- One of two cheeks that hold the shoulder pin of a manipulator's slave arm, inside a hot cell.
- Datum: the pin's axis; y into the cell, z up.
- The pin turns in a tapered roller bearing, 20 × 37 × 12 mm, fitted from the arm's side.
- The cheek stands on a flat face at y = -130. Two M8 screws come through that face at z = ±25.
- At the ends of the arm's swing, two 20 mm cross pins must come to rest against the cheek, at (-63, -42.5) and (-57, 50). They reach only one of the two cheeks.
- The same piece, turned half round, serves the other side.
- Load per cheek: 11 kN toward the mounting face, 3.5 kN away from it. With the arm hanging at full reach and swung 45° to the side, 0.78 kN m also acts over the 144 mm between the two bearings: 5.4 kN up on one cheek and down on the other. With the arm level and swung as far, the 5.4 kN acts along y instead, and one cheek takes 7.8 + 5.4 = 13 kN toward its mounting face.
- 200 a year.

The large force pushes the cheek onto its mounting face, so the screws are loaded by the 3.5 kN pull and by the 5.4 kN across. The pull is 1.75 kN for each M8. The force across acts 130 mm from the face and tips the cheek with 0.70 kN m about the edge of its 90 mm foot, which puts 9.3 kN in the farther screw. Together that is 11 kN, or about 300 MPa. Friction must also keep the cheek from slipping: at 0.15, class 8.8 screws with about 17 kN each hold only 4.6 kN, which is too little. So the screws must be class 12.9, tightened to 25 kN each over hard washers, which holds 7 kN. Their threads run 22 mm into the root, centred in the thickness and level with ±25 mm, so the piece also fits when turned over.

I mill it from a 15 mm thick aluminium block. The bearing seat is 12 mm deep and leaves a 3 mm lip with a 31 mm hole, which stops the outer ring from moving outward. A tapered bearing like this turns about a quarter of its load into thrust, so 13 kN pushes the lip outward with 3.5 kN. At 130 mm from the mounting face that is 0.45 kN m on a foot only 15 mm wide: even with 50 kN of screw force the joint would gape, and the cheek would bend out by more than 1 mm. As drawn, nothing holds the two cheeks together at the pin. So the pin must do it: 3 mm longer at each end, with a steel washer drawn on by an M10 screw and running on a 3 mm bronze ring against the cheek's outer face, faced to leave no play. There is 10.5 mm of metal round the seat.

The stops are part of the outline: two notches of 10 mm radius that match the cross pins, so a pin beds on an arc and not on a line. Between the notches about 72 mm of height remains, and 13 kN on 72 × 15 mm is only 12 MPa. The 5.4 kN across, 60 mm away, bends that section with 25 MPa, which is little too.

CAD program (FreeCAD, mm):

```python
"""Slave cheek. The ends of the slave's two tie pins meet its two notches at the ends of the slave's swing."""

import math
import FreeCAD as App
import Part
from FreeCAD import Vector

Y_INDEX = (-15, 90)
TIGHT = 0.01
TUBE_END_Y = 1800
TIE_R = 76
TIE_ANGLE = -41
TIE_PIN_D = 20
SLAVE_Y = 1940
SLAVE_CHEEK_T = 15
SLAVE_CHEEK_SCREW = 25
X, Y = Vector(1, 0, 0), Vector(0, 1, 0)
PITCH = {2.5: 0.45, 3: 0.5, 4: 0.7, 5: 0.8, 6: 1, 8: 1.25, 10: 1.5, 12: 1.75, 16: 2}


def polar(radius, angle, centre=(0, 0)):
    return centre[0] + radius * math.cos(math.radians(angle)), centre[1] + radius * math.sin(math.radians(angle))


def heading(a, b):
    return math.degrees(math.atan2(b[1] - a[1], b[0] - a[0]))


def closed(runs):
    """A face across x from runs of one point or of three (an arc), joined by straight lines."""
    runs = [[Vector(0, y, z) for y, z in run] for run in runs]
    edges = []
    for run, following in zip(runs, runs[1:] + runs[:1]):
        if len(run) == 3:
            edges.append(Part.Arc(*run).toShape())
        edges.append(Part.LineSegment(run[-1], following[0]).toShape())
    return Part.Face(Part.Wire(edges))


def tangent(a, b):
    """The heading of a line from wheel a to wheel b; a wheel is (a, b, radius), and the line turns left round it if the radius is positive."""
    return heading(a, b) - math.degrees(math.asin((b[2] - a[2]) / math.dist(a[:2], b[:2])))


def on_wheel(wheel, way):
    return polar(wheel[2], way - 90, wheel)


def wrap(wheel, way_in, way_out):
    return (way_out - way_in) % 360 if wheel[2] > 0 else -((way_in - way_out) % 360)


def belt(*wheels):
    """The outline that a belt takes round wheels, anticlockwise."""
    runs = []
    for before, here, after in zip(wheels[-1:] + wheels[:-1], wheels, wheels[1:] + wheels[:1]):
        way = tangent(before, here)
        turn = wrap(here, way, tangent(here, after))
        runs.append([on_wheel(here, way + turn * share) for share in (0, 0.5, 1)] if here[2] else [here[:2]])
    return closed(runs)


def seat(d, mouth, way, depth):
    """A fitting bore with a lead-in chamfer."""
    bore = Part.makeCylinder(d / 2, depth, mouth, way)
    return bore.fuse(Part.makeCone((d + 1) / 2, d / 2, 0.5, mouth, way))


def tap(m, mouth, way, depth):
    """A blind tapped hole, drilled three pitches deeper."""
    thread = Part.makeCylinder(m / 2, depth, mouth, way)
    drill = Part.makeCylinder((m - PITCH[m]) / 2, depth + 3 * PITCH[m], mouth, way)
    return thread.fuse(drill)


root, notch = TUBE_END_Y + 10 - SLAVE_Y, -TIE_PIN_D / 2
lowered, raised = (polar(s * TIE_R, 90 + TIE_ANGLE + angle) for s, angle in zip((-1, 1), Y_INDEX))

outline = belt((0, 0, 29), (*raised, notch), (-76, 47, 5), (root, 45, 0), (root, -45, 0), (-82, -36, 5), (*lowered, notch))
part = outline.extrude(X * SLAVE_CHEEK_T)
part = part.cut(seat(37 - TIGHT, Vector(0, 0, 0), X, 12))
part = part.cut(Part.makeCylinder(31 / 2, SLAVE_CHEEK_T, Vector(0, 0, 0), X))
for s in (-1, 1):
    part = part.cut(tap(8, Vector(SLAVE_CHEEK_T / 2, root, s * SLAVE_CHEEK_SCREW), Y, 22))

result = part
Part.show(result)
```
